Twelve stator teeth, already carrying their coils, need a ring round them that returns their flux and holds them in the motor's aluminium frame. Design one layer of that ring. There are 150 layers in 75 mm, and 900,000 are needed a year.

All from the motor's axis: each tooth is 13 mm wide and ends in a shoulder at 69.98 mm. Beyond it stands a dovetail, 6.96 mm wide at the shoulder and 8.96 mm at its tip, at 72.98 mm. The ring slides on lengthwise over all twelve. Coils and their film fill the space between teeth out to a flat at 69.95 mm.

The frame's bore is 162 mm H7. It can be heated to 150 °C for assembly, and must still grip the ring at 100 °C. A 4 mm pin on one tooth's centre line stands 3 mm into the bore, to clock the ring.

The ring is stamped in a progressive die from 0.5 mm M400-50A. Its outside is 162.22 mm. At 150 °C the frame's bore has grown 0.49 mm, so it drops over with 0.27 mm to spare; at 100 °C about 0.07 mm of grip is left.

The opening has twelve flats at 70 mm, against which the tooth shoulders seat, and dovetail slots of 7 and 9 mm, 3 mm deep. This leaves 0.02 mm of play per side for sliding on. The frame's grip then closes it at the shoulders; on the dovetails' flanks it stays, and the stator's impregnating varnish fills it.

Each side of the ring carries half a tooth's flux, so it needs about 6.5 mm of iron. Behind the dovetails there are 8.1 mm. The pin's notch, 4.1 mm wide and 3.1 mm deep from the ring's outside, cuts this to 5 mm at one tooth; there the dovetail head that fills the slot helps to carry the flux.

The model, in FreeCAD:

```python
"""Yoke lamination."""

import math
import FreeCAD as App
import Part
from FreeCAD import Vector

FRAME_BORE = 162
SHEET_T = 0.5
STATOR_GRIP = 0.22  # shrink fit: the frame goes on at 150 C with 0.27 to spare, and at 100 C still grips by 0.07, which holds 900 N m
STATOR_D = FRAME_BORE + STATOR_GRIP
TEETH = 12
HALF_PITCH = 180 / TEETH
YOKE_X = 70
DOVETAIL = (7, 9, 3)  # on each tooth: neck, head, depth
NOTCH = (4.1, 3)  # the stator pin clocks the yoke in it


def polar(radius, degrees):
    return (radius * math.cos(math.radians(degrees)), radius * math.sin(math.radians(degrees)))


def outline(points):
    """A closed figure; a third number rounds that corner."""
    corners = [Vector(p[0], p[1], 0) for p in points]
    starts, ends, arcs = [], [], []
    for i, p in enumerate(points):
        corner = corners[i]
        if len(p) < 3:
            starts.append(corner)
            ends.append(corner)
            continue
        radius = p[2]
        back = (corners[i - 1] - corner).normalize()
        ahead = (corners[(i + 1) % len(corners)] - corner).normalize()
        half_angle = back.getAngle(ahead) / 2
        setback = radius / math.tan(half_angle)
        start = corner + back * setback
        end = corner + ahead * setback
        middle = corner + (back + ahead).normalize() * (radius / math.sin(half_angle) - radius)
        starts.append(start)
        ends.append(end)
        arcs.append((i, Part.Arc(start, middle, end).toShape()))

    arcs = dict(arcs)
    edges = []
    for i in range(len(points)):
        edges.append(Part.LineSegment(ends[i - 1], starts[i]).toShape())
        if i in arcs:
            edges.append(arcs[i])
    return Part.Face(Part.Wire(edges))


def turned(points, degrees):
    c, s = polar(1, degrees)
    return [(c * p[0] - s * p[1], s * p[0] + c * p[1], *p[2:]) for p in points]


def round_the_stator(half):
    """A closed outline from one side of the tooth on the x axis, listed from its middle outward."""
    tooth = [*[(p[0], -p[1], *p[2:]) for p in half[::-1]], *half]
    return [p for k in range(TEETH) for p in turned(tooth, k * 360 / TEETH)]


def yoke_opening():
    neck, head, deep = DOVETAIL
    corner = turned([(YOKE_X / polar(1, HALF_PITCH)[0] - 0.13, -0.5)], HALF_PITCH)
    return round_the_stator([(YOKE_X + deep, head / 2, 0.3), (YOKE_X, neck / 2, 0.5), *corner])


def notch():
    x, y = NOTCH[0] / 2, FRAME_BORE / 2
    return [(-x, y - NOTCH[1], 0.3), (x, y - NOTCH[1], 0.3), (x, y + NOTCH[1], 0.3), (-x, y + NOTCH[1], 0.3)]


lamination = Part.makeCylinder(STATOR_D / 2, SHEET_T)
for points in (yoke_opening(), notch()):
    lamination = lamination.cut(outline(points).extrude(Vector(0, 0, SHEET_T)))

result = lamination
Part.show(result)
```
